- Closes the rod end of a boom's lift cylinder and holds its gland in place.
- Datum: the barrel's end face.
- Barrel: 100 mm outside, threaded M100 × 2 over its last 24 mm. A welded port starts 49 mm below the end; stay 9 mm clear of it.
- Gland: a flange 97.5 mm across and 8 mm thick lies on the barrel's end. Above it a neck, 61 mm across, rises to 24 mm. The rod is 45 mm.
- The retracted rod's eye comes down to 98 mm above the end.
- Load: 130 kN outward, when the piston reaches its stop at 230 bar.
- Must come off for new seals with a hook wrench.
- 200 a year.

Seals need changing, so the head is a cap nut that screws over the barrel and clamps the gland's flange. Bolts would need a flange welded to the barrel, close to the finished bore.

It is turned from S355, 110 mm across and 42 mm long. The skirt covers 22 mm of barrel. The M100 × 2 thread is 24 mm long and ends in a 6 mm relief, so that the lip meets the flange before the thread runs out. The relief is the weakest ring: 130 kN on 1,570 mm² is 83 MPa.

The lip is 12 mm thick, and its 62 mm opening clears the gland's neck by 0.5 mm all round. Two blind 6 mm holes for the wrench are drilled into the lip, where the wall is solid, and not over the thread.

CAD program (CadQuery, mm):

```python
"""Lift head."""

import cadquery as cq

OUTSIDE, ROD, HEAD = 100, 45, 110
GLAND_FLANGE = 8
GLAND_NECK = 16
HEAD_LAP, HEAD_L, HEAD_RELIEF, WRENCH_HOLE = 22, 20, 6, (6, 6, 12)  # a head is a cap nut on the barrel; holes for a hook wrench: across, deep, height
HEAD_THREAD_L = HEAD_LAP + GLAND_FLANGE - HEAD_RELIEF
BOTH = (-1, 1)  # toward -x, toward +x

# Section points (radius, z); z = 0 is the barrel's end. The lip presses the gland's flange, and stays clear of its neck.
thread, relief, lip = OUTSIDE / 2, OUTSIDE / 2 + 0.25, (ROD + GLAND_NECK + 1) / 2
r = HEAD / 2
head_section = [
    (r - 0.5, -HEAD_LAP),
    (r, 0.5 - HEAD_LAP),
    (r, HEAD_L - 1),
    (r - 1, HEAD_L),
    (lip, HEAD_L),
    (lip, GLAND_FLANGE),
    (relief, GLAND_FLANGE),
    (relief, HEAD_THREAD_L - HEAD_LAP),
    (thread, HEAD_THREAD_L - HEAD_LAP),
    (thread, -HEAD_LAP),
]

d, depth, z = WRENCH_HOLE
part = cq.Workplane("XZ").polyline(head_section).close().revolve(360, (0, 0), (0, 1))
for hand in BOTH:
    part = part.cut(cq.Workplane("YZ", origin=(hand * r, 0, z)).circle(d / 2).extrude(-hand * depth))

result = part
```
